- Number needed: 10 a year, for the hand stations of a surgical robot. The part joins a station's fixed frame to the arm that hangs and turns under it.
- Datum: turning axis, z up from the arm's first cross axis.
- Arm shaft: 20 mm, in two 20 × 27 × 4 bearings at z = 24 to 28 and 46 to 50, clamped by a nut 27 mm across at z = 50 to 55.
- From below, to z = 19: a fixed bevel gear with a 32 mm hub, 4.5 mm high. A 3 mm pin 19 mm from the axis takes its torque; an M2.5 set screw at z = 21.6 bears on its flat.
- On top, at z = 64: a plate with a 34 mm bore and four M3 screws on a radius of 20.5 mm, reaching 5 mm down.
- Loads: 15 N sideways at a handle 170 mm below the datum, and 2.7 N m on the gear at the end of travel.
- Dry room.

Everything here shares one axis, so the neck is turned from 6061 bar, with the bearing seats and the gear's bore true to each other.

The side push loads the lower bearing with 15 N × 218 / 22 mm = 149 N. Both seats are 26.99 mm, a light press. A 25 mm waist between them leaves a shoulder for each outer ring, so one bearing goes in from each end.

Above the upper seat the bore opens to 29 mm, which gives the nut 1 mm all round. The four M3 threads lie outside this room, and an outer diameter of 50 mm leaves 3 mm of wall beyond them. They are 7 mm deep for the screws' 5 mm.

A spigot of 33.95 mm, 2 mm high, centres the plate.

The gear's pin takes 2.7 N m / 19 mm = 142 N. Over 5.5 mm of depth it presses on the aluminium with 9 MPa on average. Its hole and the set screw's are drilled after turning.

CAD program (build123d, mm):

```python
"""Master neck."""

import math
from build123d import *

SLIP = 0.05  # play of the pilot
BEARING_PRESS = 0.01
DOWEL_PRESS = 0.01  # the hole under the size of its m6 pin
LEAD_IN = 0.3
PITCH = {2: 0.4, 2.5: 0.45, 3: 0.5, 4: 0.7, 5: 0.8, 6: 1, 8: 1.25}
SMALL_D = 8
OUTPUT_D = 12
YAW_D = 27
YAW_W = 4
SMALL_SEAT, OUTPUT_SEAT, YAW_SEAT_D = (d - BEARING_PRESS for d in (SMALL_D, OUTPUT_D, YAW_D))  # N7
YAW_SEATS = (24, 46)
YAW_NUT_D = 27
RING_Z = 239
SLAVE_Z = 193
NECK_Z = 19
NECK_SCREW_R = 20.5
NECK_PILOT_D = 34
NECK_PILOT_H = 2
FIXED_HUB_D = 32
NECK_DOWEL = (19, 0)
NECK_DOWEL_D = 3
NECK_DOWEL_L = 8
NECK_DOWEL_OUT = 2.5
RETAINER_D = 5
RETAINER_TIP = 20
RETAINER_Z = RING_Z - SLAVE_Z - RETAINER_D / 2 - 0.3
MASTER_NECK_D = 50
GUARD_Z = 64
CENTRE = [(0, 0)]
ALONG_Y = Plane.XZ  # sketch (x, z), depth -y
CUT = Mode.SUBTRACT


def around(radius, angles, x=0):
    return [(x + radius * math.cos(math.radians(a)), radius * math.sin(math.radians(a))) for a in angles]


def half_section(corners):
    """The sketch of a turned piece through corners (diameter, z) or (diameter, z, chamfer)."""
    points = []
    for before, corner, after in zip(corners[-1:] + corners[:-1], corners, corners[1:] + corners[:1]):
        a, point, b = (Vector(c[0] / 2, 0, c[1]) for c in (before, corner, after))
        points += [point + (p - point).normalized() * corner[2] for p in (a, b)] if len(corner) == 3 else [point]
    return Face(Wire.make_polygon(points))


def boss(d, z0, z1, at=CENTRE, on=Plane.XY, mode=Mode.ADD):
    with Locations(*[on.location * Pos(x, y, (z0 + z1) / 2) for x, y in at]):
        Cylinder(d / 2, abs(z1 - z0), mode=mode)


def hole(d, z0, z1, at=CENTRE, on=Plane.XY):
    boss(d, z0, z1, at, on, CUT)


def tapped(d, mouth, end, at=CENTRE, on=Plane.XY):
    """A blind thread, drilled two pitches deeper."""
    hole(d, mouth, end, at, on)
    hole(d - PITCH[d], mouth, end + math.copysign(2 * PITCH[d], end - mouth), at, on)


NECK_SCREWS = around(NECK_SCREW_R, (45, -45, 135, -135))
NECK_SET_SCREW_Z = NECK_Z + 2.6
d = MASTER_NECK_D
top_d = MASTER_NECK_D
top = GUARD_Z
retainer = False

lower, upper = YAW_SEATS
pilot, end, waist = NECK_PILOT_D - SLIP, top + NECK_PILOT_H, YAW_D - 2
with BuildPart() as part:
    revolve(half_section([(FIXED_HUB_D, NECK_Z, LEAD_IN), (d, NECK_Z, 0.5), (top_d, top - 4), (top_d, top), (pilot, top), (pilot, end, LEAD_IN),
                          (YAW_NUT_D + 2, end), (YAW_NUT_D + 2, upper + YAW_W), (YAW_SEAT_D, upper + YAW_W, LEAD_IN), (YAW_SEAT_D, upper),
                          (waist, upper), (waist, lower + YAW_W), (YAW_SEAT_D, lower + YAW_W), (YAW_SEAT_D, lower, LEAD_IN), (FIXED_HUB_D, lower)]), Axis.Z)
    tapped(3, top, top - 7, NECK_SCREWS)
    hole(2.5, 0, top_d, [(0, NECK_SET_SCREW_Z)], ALONG_Y)
    dowel_top = NECK_Z - NECK_DOWEL_OUT + NECK_DOWEL_L
    hole(NECK_DOWEL_D - DOWEL_PRESS, NECK_Z, dowel_top, [NECK_DOWEL])
    hole(NECK_DOWEL_D - 0.1, NECK_Z, dowel_top + 1, [NECK_DOWEL])
    if retainer:
        tapped(RETAINER_D, top_d / 2, RETAINER_TIP - 2 * PITCH[RETAINER_D], [(0, RETAINER_Z)], ALONG_Y)

result = part.part
```
